Design the closure for the end of a clear acrylic gas tube. It stays on for good and carries a removable brass fitting on the tube's axis.

The tube is 50.8 mm outside, with a seat 40 mm across and 2.55 mm deep in its end. Cement needs 0.05 mm a side.

Distances along the fitting run from the face where its 14.2 mm collar seats. An 11.1 mm shank reaches to 1.2 mm, then a 9.1 mm groove to 3 mm holds an O-ring of 1.5 mm cord. A 7/16-20 UNF thread follows, full from 4 to 11 mm, and the stud ends at 12 mm. It must not stick into the granules behind the closure.

Pressure is 6.9 bar, tested at 10.3, at 5 to 50 °C. The fitting is seated with 1 N m, about 450 N of clamping; a slip may reach 5 N m. Volume is 4,000 a year, with no mould.

Cast acrylic matches the tube in expansion and takes the same cement. Without a mould, the plug is turned from rod, then annealed and polished.

A 10.2 mm flange and a 2.5 mm spigot make 12.7 mm, so the stud ends 0.7 mm short of the granules. The spigot is 39.9 mm across, which leaves 0.05 mm a side for cement. Its tip is chamfered 0.3 mm to enter the seat.

The port is threaded right through behind a smooth 11.4 mm gland, 3 mm deep. The gap over the groove is 1.15 mm, which squeezes the ring 23% at any torque. A mouth of 12.3 mm tapers to the gland over 0.8 mm to ease the ring in. On the stud the ring stands 12.1 mm across, so it enters with 0.1 mm a side to spare; a 12 mm mouth would rub it by 0.05 mm a side and might nick it.

I go no wider, to leave the collar 39.5 mm² of flat face: 11 MPa at 1 N m and 57 MPa at 5 N m, still about half of what crushes acrylic.

The part in build123d (millimetres):

```python
"""End plug. The outer face lies at z = 0, the spigot points down."""

from build123d import *

BODY_D = 50.8
FLANGE_T = 10.2
SEAT_D, SPIGOT_L = 40, 2.5
CEMENT_GAP = 0.05
RIM_CHAMFER, EDGE_BREAK = 0.5, 0.3
SPIGOT_D = SEAT_D - 2 * CEMENT_GAP
THREAD_D = 11.11
GLAND_D, GLAND_L = 11.4, 3
MOUTH_D, MOUTH_L = 12.3, 0.8  # eases the O-ring, 12.1 across on the stud, into the gland

with BuildPart() as plug:
    with BuildSketch():
        Circle(BODY_D / 2)
    extrude(amount=-FLANGE_T)
    with BuildSketch(Plane.XY.offset(-FLANGE_T)):
        Circle(SPIGOT_D / 2)
    extrude(amount=-SPIGOT_L)
    chamfer(plug.edges().sort_by(Axis.Z)[-1], RIM_CHAMFER)
    chamfer(plug.edges().sort_by(Axis.Z)[0], EDGE_BREAK)
    with BuildSketch(Plane.XZ):
        Polygon((0, 0), (0, -GLAND_L - GLAND_D / 2), (GLAND_D / 2, -GLAND_L), (GLAND_D / 2, -MOUTH_L),
                (MOUTH_D / 2, 0), align=None)
    revolve(axis=Axis.Z, mode=Mode.SUBTRACT)
    Hole(THREAD_D / 2)

result = plug.part
```
